Users must see their tubes through this cover of a heated tube shaker, and open it from the front with one gloved hand. With heights taken from the tube block's underside, it rests at 9.5 mm inside a tray rim that is 126.6 x 96.6 mm there and 20 mm high, and covers caps that reach 44 mm up and 42 mm to front and rear of the block's centre. Two hinge leaves, 13 mm wide at x = ±40 mm, take its rear face from 22 to 42 mm up, where it must lie at y = 46.7 to 46.2 mm, and swing it 105° about an axis at y = 54, z = 24 mm, past a block 33 mm high that ends at y = 41.5 mm. It meets 95 °C, 70% ethanol and a push of 30 N; 1,000 are needed yearly.

Clear sight at 95 °C decides the material: polycarbonate stays stiff there, while acrylic is close to softening. It is moulded with a tint in a polished tool that opens straight, with 1.5 degrees of draft and 2 mm walls.

The lid is 39.5 mm high, which leaves 3 mm above the caps. Its lower edge is 124.1 mm wide, so it drops into the rim with 1.3 mm at the front and sides and condensate runs down into the tray.

The rear wall stops 11 mm above the lower edge. A full wall would swing on a 17 mm radius about the hinge, to y = 37 mm, and strike the block, which ends at 41.5 mm. The cut edge lies just above the tray's rim.

Ribs on the rear face at x = ±32 and ±48 mm leave 14.6 to 15 mm between them along the leaves. They place the 13 mm leaves only to within 0.8 mm either way, so a jig must centre these at x = ±40 mm while they are glued on.

At the front a recess 22 mm high and 0.7 mm deep shows the thumb where to lift, and leaves 1.3 mm of wall.

CAD program (build123d, mm):

```python
"""Lid. Here z = 0 is its lower edge, 9.5 mm above the tube block's underside; the front faces -Y."""

import math
from build123d import *

TRAY_H = 20
LID_W, LID_D, LID_Z, LID_H, LID_WALL, LID_DRAFT = 122, 92, 9.5, 39.5, 2, 1.5
THUMB_W, THUMB_H, THUMB_DEEP, LID_RIBS = 32, 22, 0.7, (16, 32, 48)


def tan(degrees):
    return math.tan(math.radians(degrees))


def drafted(width, depth, radius, z, height, draft, floor_r=0):
    """A rounded block from z, which narrows by the draft along its height; floor_r rounds its lower edge."""
    with BuildPart() as block:
        with BuildSketch(Plane.XY.offset(z)):
            RectangleRounded(width, depth, radius)
        extrude(amount=abs(height), dir=(0, 0, math.copysign(1, height)), taper=draft)
        if floor_r:
            fillet(block.faces().sort_by(Axis.Z)[0].edges(), floor_r)
    return block.part


def lid_back(z):
    """Half the lid's depth at a height above its edge."""
    return LID_D / 2 + (LID_H - z) * tan(LID_DRAFT)


def lid_form(inset=0):
    flare = 2 * LID_H * tan(LID_DRAFT) - 2 * inset
    with BuildPart() as form:
        add(drafted(LID_W + flare, LID_D + flare, 4 - inset, 0, LID_H - inset, LID_DRAFT))
        fillet(form.edges().group_by(Axis.Z)[-1], max(1.5 - inset, 0.4))
    return form.part


def lid_relief():
    """The back wall stops short, so that it swings clear of the block."""
    high = TRAY_H + 0.5 - LID_Z
    with BuildPart() as cut:
        with BuildSketch(Plane.YZ):
            Polygon((LID_D / 2 - 8, 0), (LID_D / 2 + 5, 0), (LID_D / 2 + 4, high), (LID_D / 2 - 4, high), align=None)
        extrude(amount=LID_W / 2 + 5, both=True)
    return cut.part


with BuildPart() as lid:
    add(lid_form())
    with Locations([(s * x, lid_back(0)) for x in LID_RIBS for s in (-1, 1)]):
        add(drafted(1.6, 2.6, 0.3, 0, LID_H - 1.5, 0.5).moved(Location((0, -0.7, 0))))
    add(lid_form(LID_WALL), mode=Mode.SUBTRACT)
    add(lid_relief(), mode=Mode.SUBTRACT)
    with BuildSketch(Plane((0, -lid_back(LID_H), LID_H), (1, 0, 0), (0, -1, tan(LID_DRAFT)))) as thumb:
        with Locations((0, -THUMB_H)):
            Trapezoid(THUMB_W - 2, THUMB_H + 1, 92.5, align=(Align.CENTER, Align.MIN))
        fillet(thumb.vertices().group_by(Axis.Y)[0], 5)
    extrude(amount=THUMB_DEEP, both=True, mode=Mode.SUBTRACT)

result = lid.part
```
